- Job: a rub strip that guards the painted nose of a pipe crawler's track cover when it scrapes a pipe's mouth during loading.
- Seat: a flat pad on the nose's flank, 61 by 13 mm with 3 mm corners. The strip must not overhang it.
- Fixing points: two M3 threads on the pad's long centreline, 26 mm either side of its middle.
- Load: scraping along its length, with up to the crawler's own weight, 150 N, leaning on it.
- Surroundings: salt water, rust scale and dried mud. It may lose all its surface finish to wear.
- It is replaced in the yard with a hexagon key.
- 40 a year.

The strip will be scratched bare, so a coating is no use, and I take stainless 304 sheet. A flat outline cut by laser needs no tool, which suits 40 a year.

It is 60 by 12 mm, half a millimetre inside the pad all round, with 2.5 mm corners so that no sharp point catches. At 2 mm thick it lies fully backed by the pad, so the leaning load only presses on it and doesn't bend it.

Two 3.4 mm holes, 52 mm apart, take countersunk M3 screws. Button heads would stand 1.65 mm proud and meet the pipe first; their sockets are only about 1 mm deep, and would be worn away before the strip is, so that no hexagon key could change it. The countersunk heads are 1.86 mm high, too much for a 1.5 mm sheet, so I take 2 mm. Both holes are countersunk at 90 degrees to 6.8 mm, on a drill press after the laser. Heads and strip then wear together, and are changed before 0.5 mm is gone, while the key still holds. Between them runs a row of six 4 mm holes at 7.5 mm pitch. The last of these leaves 3.5 mm of metal to the screw hole. The countersink cuts that to 1.85 mm at the outer face, and leaves 0.6 mm to the strip's end there; both widen with depth.

The model, in build123d:

```python
"""Skid."""

from build123d import *

CLEAR = {3: 3.4, 4: 4.5, 5: 5.5, 6: 6.6, 8: 9.0}
SKID = (60, 12, 2)
SKID_HOLES = 6
SKID_HOLE_D = 4
SKID_PITCH = 7.5
SKID_SCREW = 26
SKID_SINK_D = 6.8  # the countersunk heads wear with the strip, and keep their sockets

with BuildPart() as skid:
    with BuildSketch():
        RectangleRounded(*SKID[:2], 2.5)
        with GridLocations(SKID_PITCH, 0, SKID_HOLES, 1):
            Circle(SKID_HOLE_D / 2, mode=Mode.SUBTRACT)
    extrude(amount=SKID[2])
    with Locations((-SKID_SCREW, 0, SKID[2]), (SKID_SCREW, 0, SKID[2])):
        CounterSinkHole(CLEAR[3] / 2, SKID_SINK_D / 2, counter_sink_angle=90)

result = skid.part
```
